A steel roller, 50 mm outside with a 40 mm bore, needs a stub at its undriven end to run in a ball bearing. Take the tube's end face as zero and measure outward.

The bearing is a 6003: 17 mm bore, 35 mm outside, 10 mm wide, with an inner ring 22.8 mm across. It sits from 10 to 20 mm and must stay on the stub, because its outer ring slides in the housing as the roller grows warm. The housing's face is at 8 mm and does not turn.

Radial load is up to 1.1 kN, at up to 300 rpm, with no torque to pass on. Paper runs over the roller right up to its end, in a dusty hall. Yearly need: 60.

With no torque to carry, this is a plain stepped stub, turned from S355 bar in two chuckings and welded into the tube. Its plug, 39.7 mm in diameter and 40 mm long, fits the bore. A 4 mm collar at the tube's full 50 mm keeps the paper's surface even and leaves 4 mm to the housing. The weld to the tube runs round the collar's inner edge, under the paper, and is ground flush before chroming. On a square edge grinding would leave little weld, so the collar has a 2 mm chamfer toward the tube: the weld fills this groove and stays 2 mm deep once it is ground.

A 22 mm shoulder runs from the collar to 10 mm, where the bearing begins. It backs the inner ring but stays inside its 22.8 mm, so it cannot rub on the seal. The seat is 17.012 mm, a light press, so that the bearing stays on the stub and slides in its housing. A 0.5 mm chamfer leads it on.

At the collar 1.1 kN acts 11 mm from the bearing's middle: 12 N m, or about 12 MPa in the 22 mm section. Welding can pull the seat out of true, so it is turned 0.3 mm over size (the model still lacks this allowance) and ground to 17.012 mm, true to the tube, once the stub is welded in. The stub is then chromed with the roller, all but the seat, which is masked: 0.02 mm of chrome would make it 17.052 mm, far too tight for the bearing.

CAD program (CadQuery, mm):

```python
"""Idle journal."""

import cadquery as cq

M5_OVER = 0.012
LEAD = 0.5  # lead-in chamfer
B6003_BORE, B6003_W = 17, 10
FENCE_Y, TABLE_W, BAR_T = -400, 1600, 16
RIBS_END = FENCE_Y - TABLE_W
TABLE_EDGE = RIBS_END - BAR_T
ROLLER_D = 50
ROLLER_WALL = 5
ROLLER_Y = (FENCE_Y + 1, TABLE_EDGE + 8)
PLUG_L, COLLAR_L = 40, 4
WELD_GROOVE = 2  # chamfer on the collar; the weld fills it and is ground flush
POCKET_DEPTH = 12


def half_section(*points):
    """What a turned piece is revolved from: corners as (diameter, z)."""
    return cq.Workplane("XZ").polyline([(d / 2, z) for d, z in points]).close()


def journal_section(*steps):
    """A plug for the roller's tube, a collar, then steps (diameter, end) out to the 6003 bearing's seat."""
    plug = ROLLER_D - 2 * ROLLER_WALL - 0.3
    points, start = [(plug - 2, -PLUG_L), (plug, 1 - PLUG_L), (plug, 0), (ROLLER_D - 2 * WELD_GROOVE, 0), (ROLLER_D, WELD_GROOVE), (ROLLER_D, COLLAR_L)], COLLAR_L
    for d, end in steps:
        points, start = points + [(d, start), (d, end)], end
    seat = B6003_BORE + M5_OVER
    return points + [(seat, start), (seat, start + B6003_W - LEAD), (seat - 2 * LEAD, start + B6003_W)]


def idle_journal_section():
    return journal_section((22, ROLLER_Y[1] - TABLE_EDGE + POCKET_DEPTH - B6003_W))


section = idle_journal_section()
result = half_section((0, -PLUG_L), *section, (0, section[-1][1])).revolve(360, (0, 0, 0), (0, 1, 0))
```
